This hub carries a track sprocket on its drive shaft; we need 600 a year.

Datum is a 30 mm shoulder on the shaft. From there the shaft is 25 mm for 80 mm, with an 8 x 7 mm key, 70 mm long with round ends, midway along that length. The key stands 3 mm out of the shaft.

The sprocket is a 16 mm steel plate, bored 48.4 mm, with its middle 70 mm from the shoulder. Its windows start at 40 mm radius, and the track's lugs pass at 75 mm radius. Peak torque is 220 N m in both directions, and the track pulls with up to 1.9 kN. The hub must not creep along the shaft. Mud and water reach it.

Torque on the key settles the length. 220 N m at 12.5 mm radius is 17.6 kN; over 62 mm of straight flank, 3 mm high, that is 95 MPa, which S235 bears. A 40 mm key would see over 180. So the hub uses the whole 80 mm seat.

It is turned from bar, 56 mm across. A 48 mm spigot starts 62 mm from the shaft's shoulder, so the sprocket stops against a square step while it is welded. The spigot stands 2 mm proud, which leaves a corner for the weld. Welding would close the bore, so it is reamed to 25 mm afterwards and then broached. An M6 set screw, 20 mm from the inner end, presses on the key and stops creep.

CAD program (CadQuery, mm):

```python
"""Sprocket hub."""

import cadquery as cq

TRACK_Y = 560
SPROCKET_T = 16
SPROCKET_HUB_D, SPROCKET_SPIGOT_D, SPROCKET_HUB_L, SPROCKET_HUB_Y, SET_SCREW_AT = 56, 48, 80, 490, 20
SHAFT_D = 25
KEY_W = 8
KEY_H = 7
KEY_DEPTH = 4

KEYWAY_TO = SHAFT_D / 2 + KEY_H - KEY_DEPTH + 0.3

shoulder, bore, spigot = TRACK_Y - SPROCKET_T / 2 - SPROCKET_HUB_Y, SHAFT_D / 2, SPROCKET_SPIGOT_D / 2

hub = (
    cq.Workplane("XZ")
    .polyline([
        (bore + 0.8, 0),
        (SPROCKET_HUB_D / 2 - 1, 0),
        (SPROCKET_HUB_D / 2, 1),
        (SPROCKET_HUB_D / 2, shoulder),
        (spigot, shoulder),
        (spigot, SPROCKET_HUB_L - 1),
        (spigot - 1, SPROCKET_HUB_L),
        (bore + 0.8, SPROCKET_HUB_L),
        (bore, SPROCKET_HUB_L - 0.8),
        (bore, 0.8),
    ])
    .close()
    .revolve(360, (0, 0, 0), (0, 1, 0))
)
keyway = cq.Workplane("XY").box(KEYWAY_TO, KEY_W, SPROCKET_HUB_L, centered=(False, True, False))
set_screw = cq.Workplane("YZ", origin=(0, 0, SET_SCREW_AT)).circle(6 / 2).extrude(SPROCKET_HUB_D)  # M6, on the key

result = hub.cut(keyway).cut(set_screw)
```
